A sewer robot's wheels must stand well outside its axles, so that they run high on the pipe's wall. Design the piece that joins one wheel to one axle end; there are four on each robot and 48 a year. Measured outward from the axle's end face, the axle is round, 20 mm, up to -12.2, narrows in a cone to 17.6 mm at -10, and is then a 15 mm square with corners of 4.5 mm radius, with an M10 thread in its end; the bearing block's face is at -25, and the wheel hub's flat back belongs at +66, with a 20 mm square socket 6 mm deep and the same corners. An M10 bolt through the hub holds it all together, in sewage and grit, under 26 N m of torque and 255 N on the tyre, 10 mm beyond the hub's back.

Torque goes through the squares and bending through the round spigot, so the bolt only has to clamp. The piece is turned from bar, 28 mm thick. It is specified in 303, but the sulphur in that steel lets it pit in sewage, most of all in the wet gap round the axle. Before it is made, the bar must be changed to 316, which needs no coating there; the sizes stay.

A 20 mm bore, 14.5 mm deep, slides over the axle. Behind it the 15 mm square socket is milled; the corner radius of 4.5 mm lets an end mill do it without a broach. The socket's floor lands on the axle's end face, while the axle's shoulder stays 0.5 mm clear, so there is one seat and no doubt about it.

The outer square is 5.5 mm long in a 6 mm socket, so the hub pulls up against the 28 mm shoulder. An 11 mm hole passes the bolt.

The wall round the spigot is 4 mm. The wheel's load bends it with 255 × 100 / 1,590 = 16 MPa, so stiffness and a firm seat matter here, not strength.

The part in CadQuery (millimetres):

```python
"""Extension. z = 0 is its inner end, 24 mm inboard of the axle's end face, and z points outward to the wheel."""

import cadquery as cq

METRIC = {2: (0.4, 3.8, 1.5, 2.2, 4.4), 3: (0.5, 5.5, 2.5, 3.4, 6), 4: (0.7, 7, 3, 4.5, 8), 5: (0.8, 8.5, 4, 5.5, 9.5), 6: (1, 10, 5, 6.6, 11), 8: (1.25, 13, 6, 9, 15), 10: (1.5, 16, 8, 11, 18)}
LEAD = 0.4  # lead-in of seats and spigots
WHEEL_X = 194
HUB_SOCKET = 6
EXTENSION_D, EXTENSION_LENGTH, EXTENSION_SEAM = 28, 90, (85.5, 87)
JOURNAL_D = 20
AXLE_END = 128
AXLE_SQUARE, WHEEL_SQUARE, SQUARE_LENGTH, SQUARE_CORNER = 15, 20, 10, 4.5
EXTENSION_SOCKET = AXLE_END - SQUARE_LENGTH - (WHEEL_X - EXTENSION_LENGTH) + 0.5


def turned(*points):
    """A solid of revolution about Z through (radius, z) points."""
    return cq.Workplane("XZ").polyline(points).close().revolve(360, (0, 0, 0), (0, 1, 0))


def drive_square(size, zs, play=0):
    return (
        cq.Workplane("XY", origin=(0, 0, zs[0]))
        .rect(size + play, size + play)
        .extrude(zs[1] - zs[0])
        .edges("|Z")
        .fillet(SQUARE_CORNER + play / 2)
    )


def extension_blank():
    r, (near, far) = EXTENSION_D / 2, EXTENSION_SEAM
    blank = turned((0, 0), (r - 0.5, 0), (r, 0.5), (r, near), (r - 0.4, near), (r - 0.4, far), (r, far), (r, EXTENSION_LENGTH), (0, EXTENSION_LENGTH))
    bore = turned((0, 0), (JOURNAL_D / 2 + LEAD, 0), (JOURNAL_D / 2, LEAD), (JOURNAL_D / 2, EXTENSION_SOCKET), (0, EXTENSION_SOCKET))
    return blank.cut(bore)


extension = (
    extension_blank()
    .union(drive_square(WHEEL_SQUARE, (EXTENSION_LENGTH, EXTENSION_LENGTH + HUB_SOCKET - 0.5), -0.1))
    .cut(drive_square(AXLE_SQUARE, (0, AXLE_END - WHEEL_X + EXTENSION_LENGTH)))
    .cut(cq.Workplane("XY").circle(METRIC[10][3] / 2).extrude(EXTENSION_LENGTH + HUB_SOCKET))
)

result = extension
```
